This cap closes the lower end of a small air cylinder and stops its piston. Taking the inner face of the retaining ring as zero, the cap sits in a 42 H9 bore that starts to narrow to 41.4 at 4.4; the piston's boss, 16 mm across, comes to rest at 3.25 with up to 801 N, an air drilling enters the bore from 4.75 upward and must stay open, and on the outside a spigot comes up to -2.25, while the ring, 1.75 thick, needs room for pliers down to radius 16. It must hold 10.5 bar at proof without leaking and be drawn out from outside for service with a common tool; 3,000 a year, indoors, at -10 to 60 °C.

At proof pressure the cap takes 1.05 MPa × 1,385 mm² = 1.45 kN, which a plain disc of aluminium 6061-T6 carries. It is turned from bar and anodised.

The disc is 41.94 mm across and 4.4 thick, so its top stays below the air drilling. A groove with a 39.6 mm floor takes a 39 × 1.5 O-ring. The gap to the bore is 1.2 mm, which squeezes the cord by 20%.

A dish, 17 mm across and 1.15 deep, lets the boss rest at 3.25 while the rim keeps its height for the groove.

Outside, a hub of 22 mm stands level with the ring, clear of the spigot and the pliers. It gives depth for a blind M4 thread by which a screw draws the cap. The hole stops 0.9 mm short of the dish, so it opens no leak path.

The model, in FreeCAD:

```python
"""Rear cap. z = 0 is the face that bears on the ring."""

import math
import FreeCAD as App
import Part
from FreeCAD import Vector

EDGE = 0.3  # broken edges
M4 = (4, 0.7, 3.3)
DRILL_POINT = 118
SEAT_D = 42  # 42 H9 locating recess for a spigot 2 high, and the cap's seat
RING_T = 1.75
CAP_D, CAP_H = SEAT_D - 0.06, 4.4
CAP_HUB_D, CAP_HUB_H = 22, RING_T  # inside the ring, and flush with it
DISH_D, DISH_DEPTH = 17, 1.15  # the piston's boss rests in it
PULLER_TAP, PULLER_DRILL = 3, 4.1  # blind M4 by which the cap is drawn for service
CAP_GROOVE_D, CAP_GROOVE_W = 39.6, 2


def drill_point(d):
    return d / 2 / math.tan(math.radians(DRILL_POINT / 2))


def blind_hole(d, depth, pilot, pilot_depth, flat=False):
    """The room of a tapped or reamed hole with its chamfer and its drilled pilot, from z = 0 down."""
    tip = pilot_depth + (0 if flat else drill_point(pilot))
    points = [(0, 0), (d / 2 + EDGE, 0), (d / 2, -EDGE), (d / 2, -depth), (pilot / 2, -depth), (pilot / 2, -pilot_depth), (0, -tip), (0, 0)]
    profile = Part.Face(Part.makePolygon([Vector(x, 0, z) for x, z in points]))
    return profile.revolve(Vector(0, 0, 0), Vector(0, 0, 1), 360)


puller = blind_hole(M4[0], PULLER_TAP, M4[2], PULLER_DRILL, flat=True)
puller = puller.rotated(Vector(0, 0, 0), Vector(1, 0, 0), 180).translated(Vector(0, 0, -CAP_HUB_H))

cap = Part.makeCylinder(CAP_D / 2, CAP_H)
cap = cap.makeChamfer(EDGE, [e for e in cap.Edges if isinstance(e.Curve, Part.Circle)])

hub = Part.makeCylinder(CAP_HUB_D / 2, CAP_HUB_H, Vector(0, 0, -CAP_HUB_H))
hub = hub.makeChamfer(EDGE, [e for e in hub.Edges if e.BoundBox.ZMax < -CAP_HUB_H / 2])
cap = cap.fuse(hub).removeSplitter()

dish = Part.makeCylinder(DISH_D / 2, DISH_DEPTH, Vector(0, 0, CAP_H - DISH_DEPTH))

groove_base = Vector(0, 0, (CAP_H - CAP_GROOVE_W) / 2)
groove = Part.makeCylinder(CAP_GROOVE_D / 2 + CAP_H, CAP_GROOVE_W, groove_base)
groove = groove.cut(Part.makeCylinder(CAP_GROOVE_D / 2, CAP_GROOVE_W, groove_base))

result = cap.cut(dish).cut(puller).cut(groove).removeSplitter()
Part.show(result)
```
